Toothed belts wander, and in this small drive a 12 mm wide belt has to be kept on pulleys 12.4 mm long and 14.5 mm across, where its back runs at 17 mm diameter. The piece sits on an 8 mm shaft against the pulley's end and is clamped there, in two places by a bearing's inner ring of 9.8 mm and in one by a 10.4 mm shaft collar, with the clamping face 0.8 mm from the pulley; a fixed plate stands 1 mm from the pulley's end and the surrounding wall is 18 mm across. With three per drive, 900 are used a year.

One shape has to serve all three places, so it is made for the tightest, beside the bearing. It is turned from 303 stainless bar in one chucking, and both clamped faces are ground parallel, because they also line up the bearing's inner ring.

The rim is 17 mm across, level with the belt's back, and clears the wall by 0.5 mm. Outside the pulley's 14.5 mm the inner face flares away by 0.25 mm, so the belt's edge meets a slope and is led back instead of catching on a corner.

The disc is 0.6 mm thick, which leaves 0.4 mm to the fixed plate. A raised boss of 9.6 mm brings the middle to the full 0.8 mm. It touches only the inner ring and keeps the disc off the bearing's seal. At the shaft collar a turned root radius of 0.15 mm in the corner would hold a sharp bore edge about 0.1 mm off, so the bore has a 0.2 mm chamfer on the boss's side as well as the pulley's, and the boss sits flat there too. The shaft's designer is asked to keep that root radius within 0.15 mm.

The model, in CadQuery:

```python
"""Pulley flange. Lies on the pulley at z = 0, and flares away from the belt."""

import math
import cadquery as cq

SHAFT_D = 8  # the flange's bore, chamfered on both sides: the boss's side clears the root radius at the shaft collar
RING_SEAT_D = 9.6  # the boss, which bears on the bearing's inner ring or the shaft collar
BELT_PITCH = 3
PULLEY_TEETH = 16
PITCH_R = PULLEY_TEETH * BELT_PITCH / (2 * math.pi)
PULLEY_R = PITCH_R - 0.38
FLANGE_D, FLANGE_T, FLANGE_RIM, FLANGE_L = 17, 0.6, 0.35, 0.8


def broken(corners):
    """Points (r, z) of a half section; a third number chamfers that corner."""
    points = []
    for before, corner, after in zip(corners[-1:] + corners[:-1], corners, corners[1:] + corners[:1]):
        here = corner[:2]
        if len(corner) == 2:
            points.append(here)
            continue
        for other in (before[:2], after[:2]):
            share = corner[2] / math.dist(here, other)
            points.append(tuple(a + (b - a) * share for a, b in zip(here, other)))
    return points


FLANGE_SECTION = [
    (SHAFT_D / 2, 0, 0.2), (PULLEY_R, 0), (FLANGE_D / 2, FLANGE_T - FLANGE_RIM), (FLANGE_D / 2, FLANGE_T), (RING_SEAT_D / 2, FLANGE_T), (RING_SEAT_D / 2, FLANGE_L), (SHAFT_D / 2, FLANGE_L, 0.2)]

flange = cq.Workplane("XZ").polyline(broken(FLANGE_SECTION)).close().revolve(360, (0, 0), (0, 1))

result = flange
```
